Five times a year we need the top sheet of a tracked robot's hull, with the hatch through which motors and battery are lowered, so the opening should be at least 220 × 400 mm. Measured from the hull's middle, with z from the ground, it fits between side walls at x ±123.48, lies flat with its top at z 178, and comes down at both ends to the nose and tail at y ±296, z 154. An upright rim, welded round the hatch, has its outer faces at x ±116 and y ±206 and is 0.91 thick; inside it, near each corner, the lid stands on the deck at x ±108, y ±188 to ±200, with up to 60 N a corner, in splashes and dust.

The hatch leaves strips only 8 mm wide along the sides, and the welded rim and walls stiffen those, so thin sheet is enough: 0.91 mm steel, laser cut, with two bends and paint after welding.

The opening is 230.2 × 410.2, flush with the rim's inner faces, so nothing catches a part that is lowered in. Its corners are cut off at 45° by 24 mm instead of square. That leaves a triangle of deck inside each corner of the rim, and the lid's supports stand there on 11 mm of their length. The seats are thus part of the sheet, level with each other, and need no brackets. The load comes down close to the rim's welded corner, where the sheet is stiffest.

From y ±267 the ends slope down to z 154, where their edges rest on nose and tail for a corner weld.

The model, in OpenSCAD:

```openscad
// Deck.

$fn = 96;

LIGHT = 0.91;
THICK = 1.52;
STEEL_R = 1.5;
HULL_X = 125;
HULL_Y = 296;
DECK_Z = 178;
DECK_Y = 267;
BROW_Z = 154;
WALL_X = HULL_X - THICK;
HATCH_X = 116;
HATCH_Y = 206;
LEDGE = 24;  // the deck runs across each corner of the hatch as a seat for the lid

eps = 0.1;

slope = atan2(DECK_Z - BROW_Z, HULL_Y - DECK_Y);
bend_r = STEEL_R + LIGHT;
bend_centre = [DECK_Y - bend_r * tan(slope / 2), DECK_Z - bend_r];
bend_steps = ceil($fn * slope / 360);

function polar(r, angle, centre = [0, 0]) = centre + r * [cos(angle), sin(angle)];

function reversed(points) = [for (i = [len(points) - 1 : -1 : 0]) points[i]];

function mirrored(points) = [for (p = points) [-p[0], p[1]]];

// One face of the sheet from the brow's edge round the bend, at a depth into the metal.
function face(depth) = concat(
    [polar(-depth, 90 - slope, [HULL_Y, BROW_Z])],
    [for (i = [0 : bend_steps])
        polar(bend_r - depth, 90 - slope + slope * i / bend_steps, bend_centre)]
);

// The section of the bent sheet, with the metal below the deck's top face.
module folded() {
    near = face(0);
    far = face(LIGHT);
    polygon(concat(near, reversed(mirrored(near)), mirrored(far), reversed(far)));
}

module hatch() {
    x = HATCH_X - LIGHT;
    y = HATCH_Y - LIGHT;
    hull() {
        square([2 * x, 2 * (y - LEDGE)], center = true);
        square([2 * (x - LEDGE), 2 * y], center = true);
    }
}

module deck() {
    difference() {
        rotate([90, 0, 90])
            linear_extrude(height = 2 * WALL_X, center = true)
                folded();
        translate([0, 0, DECK_Z - LIGHT - eps])
            linear_extrude(height = LIGHT + 2 * eps)
                hatch();
    }
}

deck();
```
